- An end stop for a robot's battery pack, one at each end. It also keeps the pack from sliding sideways.
- Pack: 140 mm wide, 90 high, 3.7 kg. It rests 3.4 mm above the floor plate. Its length varies by 0.5 mm each way.
- Datum: floor plate, under the middle of the pack's end; y points away from the pack.
- Foam pads, 22 mm square, line the stop and are squeezed to 3.4 mm.
- M5 threads in the floor at x ±60, y 27.4.
- A 25 mm strap runs down outside the stop into a floor slot, 30 mm wide, from y 5.4 to 10.4.
- At one end, an 11.9 mm shaft crosses at y 14, 27 mm up.
- The pack is lifted 42 mm and slid out over the stop.
- Load: 36 N endways or sideways, if the robot is carried tilted.
- 300 a year.

Two millimetres of mild steel, laser cut and bent, does this in one piece. A wall 42 mm high stops the pack's end and still lets the lifted pack clear it by 3.4 mm. Two wings turn back 30 mm along the pack's sides, each 28 mm high, which is enough for a pad.

The strap needs the middle, so below 14 mm the wall is cut away over 96 mm, and the clamp stands on two feet. They run out under the crossing shaft to screws beyond it, where a driver still reaches. With 36 N at 28 mm up, the bends at the feet see 1.0 N m, about 32 MPa.

The screw holes are slots, 2 mm longer than wide, so a fitter sets each clamp to the pack in hand. The pack is pulled past these edges in service, so the clamp is tumbled free of burrs before zinc plating.

The model, in CadQuery:

```python
"""Battery clamp. Holds one end of the battery between two wings; its origin is on the floor plate, under its inner face."""

import cadquery as cq

SIDES = (1, -1)  # right, left
CLEAR = {3: 3.4, 4: 4.5, 5: 5.5, 6: 6.6}  # clearance holes, ISO 273
FOAM_T, FOAM_SQUEEZE = 5, 1.6
FOAM_ROOM = FOAM_T - FOAM_SQUEEZE
BATTERY = (140, 148, 90)
CLAMP_T, CLAMP_RETURN, CLAMP_WING, CLAMP_FOOT, CLAMP_GAP = 2, 30, (14, 42), 33, 96
CLAMP_X = BATTERY[0] / 2 + FOAM_ROOM
CLAMP_SCREW = (60, 24)  # across, and from the inner face: clear of the crossing shaft

t, (low, high), side = CLAMP_T, CLAMP_WING, CLAMP_X

# floor plate and wall, bent to an inside radius of t
clamp = (
    cq.Workplane("YZ")
    .moveTo(CLAMP_FOOT, 0)
    .lineTo(CLAMP_FOOT, t)
    .lineTo(2 * t, t)
    .tangentArcPoint((-t, t))
    .lineTo(t, high)
    .lineTo(0, high)
    .lineTo(0, 2 * t)
    .tangentArcPoint((2 * t, -2 * t))
    .close()
    .extrude(side - t, both=True)
)

# two feet, and the strap between them
gap = cq.Workplane("XY").box(CLAMP_GAP, 2 * CLAMP_FOOT, 2 * low).edges("|Y").fillet(4)
clamp = clamp.cut(gap)

# strap and wings, bent to the same radius
wings = (
    cq.Workplane("XY", origin=(0, 0, low))
    .moveTo(-side - t, -CLAMP_RETURN)
    .lineTo(-side - t, -t)
    .tangentArcPoint((2 * t, 2 * t))
    .lineTo(side - t, t)
    .tangentArcPoint((2 * t, -2 * t))
    .lineTo(side + t, -CLAMP_RETURN)
    .lineTo(side, -CLAMP_RETURN)
    .lineTo(side, -t)
    .tangentArcPoint((-t, t))
    .lineTo(-side + t, 0)
    .tangentArcPoint((-t, -t))
    .lineTo(-side, -CLAMP_RETURN)
    .close()
    .extrude(high - low)
    .faces("<Y")
    .edges("|X")
    .fillet(3)
)
clamp = clamp.union(wings)

# slots, so that it is set to the pack
slots = (
    cq.Workplane("XY")
    .pushPoints([(s * CLAMP_SCREW[0], CLAMP_SCREW[1]) for s in SIDES])
    .slot2D(CLEAR[5] + 2, CLEAR[5], 90)
    .extrude(t)
)

result = clamp.cut(slots)
```
